A depth camera looks out through a 104 x 42 mm window, its corners rounded 5 mm, in a robot's 1.9 mm steel cover, and this part closes the space between the two against dust and stray light. Depths are from the cover's inner face. The camera, 90 x 25 x 25 mm, has its front at 12 mm and its middle 6 mm above the window's. Its back has two M3 threads 45 mm apart and a 10 mm plug between them. A steel bracket with matching holes has its face at 39 mm and carries both camera and hood. The view must stay open to 45 degrees from the camera's axis above and below. The only load is the pull of two M3 screws. Make 600 a year.

The shape is a funnel that runs into a pocket, awkward to fold and simple to mould. At 600 a year a small mould for ABS is worth having, and all of it draws from the open rim.

The rim matches the window and stops 1 mm short of the cover, so the two don't press on each other. Left open, even a gap of 0.3 mm would let fine dust and a little light past all round. A frame of soft self-adhesive foam, 2 mm thick, closes it. It is cut to the rim's outline, 2 mm wide at the sides and 4 mm above and below, and the cover squeezes it to half. The foam must need no more than 10 kPa for that: its 1000 mm2 then push back with 10 N at most, which the walls pass straight to the bracket. From the rim the funnel narrows to the pocket at 12 mm. Because the camera sits high, the window's lower edge is 27 mm below its axis and the upper edge 15 mm above, at about 14 mm distance. Both leave more than 45 degrees.

The pocket is 92 x 27 mm at its floor and opens by 1.6 degrees a side for release. Its walls and floor are 2 mm. The funnel's walls are less even: above and below they grow to 4 mm at the rim, measured upright, and the sloping lower one is only about 1.3 mm through where it meets the pocket. ABS still fills that, and the screws don't load it; the thick edge may sink a little, which can show through the window but harms only the looks. The floor's inside edge is rounded 1 mm, which the pocket's extra width allows for, so the camera still seats on the flat.

The floor is gripped between camera and bracket by the camera's own screws, through two 3.4 mm holes. A 14 mm hole passes the plug.

The part in CadQuery (millimetres):

```python
"""Camera hood."""

import math
import cadquery as cq

CLEAR = {3: 3.4, 4: 4.5, 5: 5.5, 6: 6.6, 8: 9, 10: 11}  # clearance holes; a tapped hole is drawn at its thread's size
WINDOW_W = 104
WINDOW_H = 42
HOOD_T = 2
HOOD_RIM = 1  # room for a foam frame 2 thick, which the cover squeezes to half
HOOD_LIP = 12
PLUG_HOLE = 14
DEPTH_W, DEPTH_H, DEPTH_RISE, DEPTH_PITCH = 90, 25, 6, 45
HOOD_DEEP = HOOD_LIP + DEPTH_H + HOOD_T
HOOD_R = HOOD_T / 2


def window(centre, w, h, r):
    return cq.Sketch().rect(w, h).vertices().fillet(r).moved(cq.Location(cq.Vector(*centre)))


def hood_shape(wall):
    """The funnel and the camera's pocket, larger all round by the wall, and by twice that above and below at the rim. The camera seats on the flat inside the floor's round."""
    draft, wide, high = (DEPTH_H + HOOD_T) * math.tan(math.radians(1.5)), DEPTH_W + 2 * HOOD_R, DEPTH_H + 2 * HOOD_R
    levels = [(HOOD_RIM, 0, WINDOW_W, WINDOW_H, 5), (HOOD_LIP, DEPTH_RISE, wide + 2 * draft, high + 2 * draft, 5), (HOOD_LIP + DEPTH_H + wall, DEPTH_RISE, wide, high, 5 - draft)]
    sections = [
        window((0, rise, -deep), w + 2 * wall, h + 2 * wall + (2 * wall if deep == HOOD_RIM else 0), r + wall)
        for deep, rise, w, h, r in levels
    ]
    shape = cq.Workplane("XY").placeSketch(*sections).loft(ruled=True)
    shape = shape.edges("<Z").fillet(HOOD_R + wall)
    if wall:
        corner = cq.selectors.BoxSelector((-WINDOW_W, -WINDOW_W, -HOOD_LIP - 0.1), (WINDOW_W, WINDOW_W, 0.1 - HOOD_LIP))
        shape = shape.edges(corner).fillet(HOOD_R)  # where the pocket leaves the funnel
    return shape


bores = (
    cq.Workplane("XY", origin=(0, 0, -HOOD_DEEP))
    .pushPoints([(s * DEPTH_PITCH / 2, DEPTH_RISE) for s in (-1, 1)])
    .circle(CLEAR[3] / 2)
    .moveTo(0, DEPTH_RISE)
    .circle(PLUG_HOLE / 2)
    .extrude(HOOD_DEEP - HOOD_LIP)
)

hood = hood_shape(HOOD_T).cut(hood_shape(0)).cut(bores)

result = hood
```
